A drone's 26 g battery lies across its main plate, through a cage in the middle. Its right end overhangs the cage and needs a support that grips and doesn't rattle. Design that support.

Positions are from the middle of the rotors, x forward, y left, in mm. The cage ends at y = -8. The battery's underside is 1.5 above the plate, and the cage's roof presses it down. The metal to stand on lies between two windows: the front one has corners at (9.6, -13.2), (1.4, -19.6) and (3.7, -26.9), the rear one at (-12.6, -16.4), (-6.4, -20.4) and (-3.6, -26.9).

A screw head 3.7 across and 1.3 high sits at (-3.3, -18), and a second one like it at (0, -27.8). A USB socket, 7.5 along x by 2.6, ends 1.2 above the plate at (-3.3, -14), and its plug must go on when the battery is out.

A hard landing presses with up to 13 N. 4,000 a year.

Grip and quiet call for rubber. EPDM, pressed in a mould from a weighed charge, gives outline, openings and surface in one step. The pad is glued to the plate.

It is 1.5 mm thick in all, level with the battery's underside: a 1.3 mm sheet with hexagonal studs 0.2 mm high on top. The studs are 0.9 mm across and 1.4 mm apart, and they press into the battery's wrap.

The outline starts at y = -8.1, beside the cage, and narrows to follow the metal between the windows, just inside their edges, so no rubber hangs over a hole. It ends at y = -25, 0.9 mm short of the second screw head.

A 4.6 mm hole clears the first screw head, which stays 0.2 mm below the battery. An 11.6 x 4.4 mm slot leaves 2 mm at each end of the USB socket and 0.9 mm along its sides. The plug's moulded grip is thicker than the slot, so it stops on the rubber, 0.3 mm above the socket's end; try that the plug still latches there before the mould is cut. Hole and slot run into each other.

The part in FreeCAD (millimetres):

```python
"""Right pad."""

import math
import FreeCAD as App
import Part
from FreeCAD import Vector

STACK_X = -3.3
STACK_PITCH = 25.5  # the standard 25.5 x 25.5 M2 pattern of boards and transmitters
STACK_R = STACK_PITCH / math.sqrt(2)
USB_Y = -14
PAD_T = 1.5
PAD_EDGE = [(-13, 8.1, 0.6), (6.1, 8.1, 0.6), (6.1, 15.5, 1), (1, 19.4, 1), (3, 24.9, 1), (-4, 25.2, 1), (-6.1, 20.3, 1), (-12.8, 16, 1)]
PAD_SCREW_HOLE, PAD_USB_SLOT, STUD, STUD_H, STUD_PITCH = 4.6, (11.6, 4.4), 0.9, 0.2, 1.4


def flipped(corners):
    """The same corners on the other side of the centre line."""
    return [(x, -y, r) for x, y, r in reversed(corners)]


def corner_arcs(corners):
    """Start, middle and end of the arc at each (x, y, radius) corner."""
    points = [Vector(x, y, 0) for x, y, _ in corners]
    count = len(points)
    arcs = []
    for k, p in enumerate(points):
        radius = corners[k][2]
        a = (points[k - 1] - p).normalize()
        b = (points[(k + 1) % count] - p).normalize()
        half = a.getAngle(b) / 2
        leg = radius / math.tan(half)
        rise = radius * (1 / math.sin(half) - 1)
        arcs.append((p + a * leg, p + (a + b).normalize() * rise, p + b * leg))
    return arcs


def rounded_face(corners):
    """The face inside (x, y, radius) corners."""
    arcs, edges = corner_arcs(corners), []
    for (start, middle, end), following in zip(arcs, arcs[1:] + arcs[:1]):
        edges.append(Part.Arc(start, middle, end).toShape())
        edges.append(Part.LineSegment(end, following[0]).toShape())
    return Part.Face(Part.Wire(edges))


def stud(p):
    """A hexagonal stud on top of the pad, with a corner on +y."""
    radius = STUD / 2 / math.cos(math.pi / 6)
    angles = [math.radians(30 + 60 * k) for k in range(6)]
    points = [Vector(p.x + radius * math.cos(a), p.y + radius * math.sin(a), PAD_T - STUD_H) for a in angles]
    return Part.Face(Part.makePolygon(points + points[:1])).extrude(Vector(0, 0, STUD_H))


side = -1

screw_hole = Part.Face(Part.Wire(Part.makeCircle(PAD_SCREW_HOLE / 2, Vector(STACK_X, side * STACK_R, 0))))
dx, dy = PAD_USB_SLOT[0] / 2, PAD_USB_SLOT[1] / 2
usb_slot = rounded_face([
    (STACK_X - dx, USB_Y - dy, 1.8),
    (STACK_X + dx, USB_Y - dy, 1.8),
    (STACK_X + dx, USB_Y + dy, 1.8),
    (STACK_X - dx, USB_Y + dy, 1.8),
])
face = rounded_face(flipped(PAD_EDGE)).cut(screw_hole).cut(usb_slot).Faces[0]
pad = face.extrude(Vector(0, 0, PAD_T - STUD_H))

grid = [Vector(STACK_X + STUD_PITCH * (i + j % 2 / 2), side * (PAD_EDGE[0][1] + 0.9 + 0.87 * STUD_PITCH * j), 0) for i in range(-8, 8) for j in range(14)]
studs = []
for p in grid:
    vertex = Part.Vertex(p)
    inside = face.distToShape(vertex)[0] < 1e-6
    if inside and min(w.distToShape(vertex)[0] for w in face.Wires) > 0.7 * STUD:
        studs.append(stud(p))

result = pad.multiFuse(studs).removeSplitter()
Part.show(result)
```
